- Holds the end of a PTFE line, 1.8 mm outside, straight above a sample vessel. Six stand in a row, 9 mm apart.
- Holder: a block 20 mm high with a 5.1 mm through bore and an M3 clamp screw from the side at mid-height.
- The tip works 30 mm below the block. It must slide up by hand and pull out upwards. For vessels that stand lower it also slides down, at most until the nut meets the block.
- The upper end should stand about 50 mm above the block, within reach of fingers.
- On top goes a nut with an M5 x 0.5 thread, 4.5 mm long. Beyond the thread it narrows, 5.4 mm from its mouth, to a 3.6 mm seat with its floor at 6.8 mm. An O-ring, 1.5 x 1 mm, lies there and must be squeezed onto the line.
- Side load at the tip: 15 N if it strikes a vessel.
- Drips of sample and buffer. 900 a year.

Drips reach the outside, so I choose stainless 316. Drawn tube already has the bore, which leaves facing, a nose and a thread for the lathe.

The outside is 5 mm, sliding with 0.1 mm of play in the block and matching the nut's thread. The 2 mm bore passes the 1.8 mm line. Length is 30 below the block, 20 in it and 52 above: 102 mm. The plain lower body lets the tube pull out upwards.

If the tip strikes a vessel, bending at the block is 15 x 30/12 = 38 MPa. The nut's mouth lies 6 mm below the tube's top, so slid right down the tip is 102 - 6 - 20 = 76 mm below the block, and bending is 15 x 76/12 = 95 MPa. Stainless 316 yields at about 205 MPa, so the tube does not yield.

The top 2 mm is turned down to a 3.5 mm nose. It enters the nut's 3.6 mm seat and presses the O-ring from 1 to 0.85 mm, closing it onto the line. The M5 x 0.5 thread runs 5.5 mm down from the nose's shoulder. Chamfers of 0.3 mm break the edges of the 5 mm body.

The model, in OpenSCAD:

```openscad
// Guide tube.

$fn = 96;

SMALL_EDGE = 0.3;
GUIDE_D = 5;
GUIDE_BORE = 2;
GUIDE_L = 102;
GUIDE_NOSE = [3.5, 2];  // diameter, length

eps = 0.01;

// Cylinder standing on z = 0 with both rims chamfered
module chamfered_cylinder(d, h, c) {
    rotate_extrude()
        polygon([
            [0, 0],
            [d / 2 - c, 0],
            [d / 2, c],
            [d / 2, h - c],
            [d / 2 - c, h],
            [0, h]
        ]);
}

difference() {
    union() {
        chamfered_cylinder(GUIDE_D, GUIDE_L - GUIDE_NOSE[1], SMALL_EDGE);
        cylinder(d = GUIDE_NOSE[0], h = GUIDE_L);  // enters the nut's seat and presses on the O-ring
    }
    translate([0, 0, -eps])
        cylinder(d = GUIDE_BORE, h = GUIDE_L + 2 * eps);
}
```
